A small rover carries three distance sensors at its front. This part gives them a seat on the tray's front wall.

- Datum: x 0 at the centre; y 0 at the wall's outer face, forward negative; z 0 at the wall's top edge.
- The wall behind is plywood, 9 thick, 51 high and 240 wide.
- Two sensor pads are glued on top, level with the wall's edge. They cover x 50.5 to 83 on each side and y -18 to 0.
- The centre sensor's housing is glued to the front face at y -18. A tongue on it, 13.4 wide, reaches 5 back with its underside at z -5, and sets the housing's place.
- That sensor's plug, 10.2 wide, runs back to y -3.4 and hangs to z -2.8. Its ribbon goes on through a notch in the wall's top edge, 14 wide and 3 deep, at x 0.
- Two arms occupy everything beyond x ±98.
- It carries less than 0.1 kg, indoors.
- One needed a year.

The load is small; what counts is a flat top, a flat front and enough wood to fix to the wall. Planed pine of 18 x 18 mm has both faces ready and matches the 18 mm depth of the pads, so its outline needs only sawing to length. At 176 mm it passes the pads by 5 mm at each end and stays 10 mm clear of the arms.

A trench 14 mm wide and 5 mm deep crosses the top at the middle. It lets the plug and ribbon through, and its floor and sides locate the housing's tongue with 0.3 mm of play on each side.

Glue holds the rail, and two nails keep it in place while the glue sets. They stand 11 mm from the ends, where pine splits easily, so they get pilots of 1.1 mm, 12 mm deep.

The part in build123d (millimetres):

```python
"""Front rail."""

from build123d import *

PLY = 9
WALL_H = 51
WHEEL_D, SLEEVE_D = 65, 38
AXLE_Z = WHEEL_D / 2
DECK = AXLE_Z - SLEEVE_D / 2  # top of the floor: the motors lie on it
KEEL = DECK - PLY  # underside of the tray
RIM = KEEL + WALL_H  # top of the walls
PILOT_NAIL = 1.1
FRONT_RAIL_L = 176
RAIL_H = 18
FRONT_RAIL_D = 18
NAIL_X, NAIL_Z = 77, 45
PLUG_WAY_W = 14
PLUG_WAY_H = 5
PILOT_NAIL_L = 12
UP = (0, 0, 1)
LEFT = (1, 0, 0)
RIGHT = (-1, 0, 0)
AHEAD = (0, -1, 0)
BACK = (0, 1, 0)


def at(x, y, z, up=UP, along=None):
    """A place whose z axis points `up` and whose x axis points `along`."""
    return Location(Plane((x, y, z), x_dir=along or (BACK if up in (LEFT, RIGHT) else LEFT), z_dir=up))


with BuildPart() as rail:
    Box(FRONT_RAIL_L, FRONT_RAIL_D, RAIL_H, align=(Align.CENTER, Align.MAX, Align.MAX))
    Box(PLUG_WAY_W, FRONT_RAIL_D, PLUG_WAY_H, align=(Align.CENTER, Align.MAX, Align.MAX), mode=Mode.SUBTRACT)
    with Locations(*[at(s * NAIL_X, -FRONT_RAIL_D, NAIL_Z - RIM, AHEAD) for s in (-1, 1)]):  # the nails are near the ends
        Hole(PILOT_NAIL / 2, PILOT_NAIL_L)

result = rail.part
```
